The tail brackets of a toy robot hang on pins in its body. A bracket comes off often, but the pin should stay behind in the body. z = 0 is the body's outer face.

- Body: a 3.6 mm blind hole with its floor at z = -4.8. Three crush ribs in it grip a 3.55 mm pin with about 25 N. Its mouth is 4.8 mm wide for the first 0.8 mm.
- Bracket: lies flat on z = 0, 5 mm thick, with a 3.6 mm hole that widens to 4.2 mm from z = 4.2.
- The bracket's hole is open at the top through a 2.6 mm slot, so it can't be gripped there.
- A turning disc passes at z = 5.5.
- Pushed on and off by hand, 800,000 pins a year.

The two ends need different grips, so that the right joint opens first. The inner end is a plain 3.55 mm pin for the crush ribs, which hold about 25 N. The outer end is split and snaps into the bracket. Its barbs should let go at about 18 N, an estimate to be tested, so the bracket comes off and the pin stays.

Between them a collar, 4.6 mm across and 0.8 mm thick, stops the pin at its depth. It sinks flush into the hole's mouth, so the bracket still lies flat on the body. The inner end stops 0.1 mm short of the floor, which leaves the stop to the collar. The outer tip ends at z = 5.2, clear of the disc.

Acetal bends at the split without crazing. The two barbs stand opposite each other, so they can be set to front and rear. The pin moulds lying down, slot along the pull.

The part in FreeCAD (millimetres):

```python
"""Collar pin. A plain pin and a split one, and between them a collar that sinks into the side plate; z = 0 is the plate's face."""

import math
import FreeCAD as App
import Part
from FreeCAD import Vector

HOLE = 3.6
LINK = 5  # thickness of every link
SLIP = 0.05  # a pin is this much smaller than its hole
SPLIT = (1.4, 4.6)  # width of the slot, its depth behind the barbs
BARB = (0.3, 1.8, 1)  # height over the hole's edge, width, length
PRELOAD = 0.06  # the barbs' slopes draw the pin's shoulder home by this much
MOUTH = 0.8  # depth of a link's mouth, to the straight bore
LEAD = 0.2  # the barbs' slopes begin this far inside the hole's edge, within the pin
TIP = 0.4  # chamfer at a pin's end
PIN = HOLE - SLIP
HOLE_DEPTH = 4.8
COLLAR = (4.6, 0.8)


def turned(*profile):
    """A round body through (radius, z) corners, closed along the z axis."""
    corners = [(0, profile[0][1]), *profile, (0, profile[-1][1])]
    points = [Vector(0, r, z) for r, z in corners]
    face = Part.Face(Part.makePolygon(points + points[:1]))
    return face.revolve(Vector(0, 0, 0), Vector(0, 0, 1), 360)


def pin_end(z0, z1, d=PIN, tip=TIP):
    """Corners of a pin from its root at z0 to its chamfered tip at z1."""
    return [(d / 2, z0), (d / 2, z1 - math.copysign(tip, z1 - z0)), (d / 2 - tip, z1)]


def barbs(hole=HOLE, width=BARB[1], preload=PRELOAD):
    """Two barbs along x on a pin that points to +z; the straight bore that they snap out of ends at z = 0."""
    r, (high, _, length) = hole / 2, BARB
    body = turned((r - LEAD, -LEAD - preload), (r + high, high - preload), (r + high, high + 0.05), (r - SLIP - 0.02, length))
    return body.common(Part.makeBox(2 * hole, width, 4 * length, Vector(-hole, -width / 2, -2 * length)))


def split(reach=BARB[2], width=SPLIT[0]):
    """The slot between those barbs, round at its root, up to the pin's tip at z = reach."""
    root, half = width / 2 - SPLIT[1], width / 2
    left, right = Vector(-half, -LINK, root), Vector(half, -LINK, root)
    arc = Part.Arc(left, Vector(0, -LINK, root - half), right).toShape()
    sides = Part.makePolygon([right, Vector(half, -LINK, reach), Vector(-half, -LINK, reach), left])
    return Part.Face(Part.Wire([arc] + sides.Edges)).extrude(Vector(0, 2 * LINK, 0))


(d, thick), catch = COLLAR, LINK - MOUTH
pin = turned(*pin_end(-thick, 0.1 - HOLE_DEPTH)[::-1], (d / 2, -thick), (d / 2, 0), *pin_end(0, catch + BARB[2]))
pin = pin.fuse(barbs().translated(Vector(0, 0, catch))).removeSplitter()
pin = pin.cut(split().translated(Vector(0, 0, catch))).removeSplitter()

result = pin
Part.show(result)
```
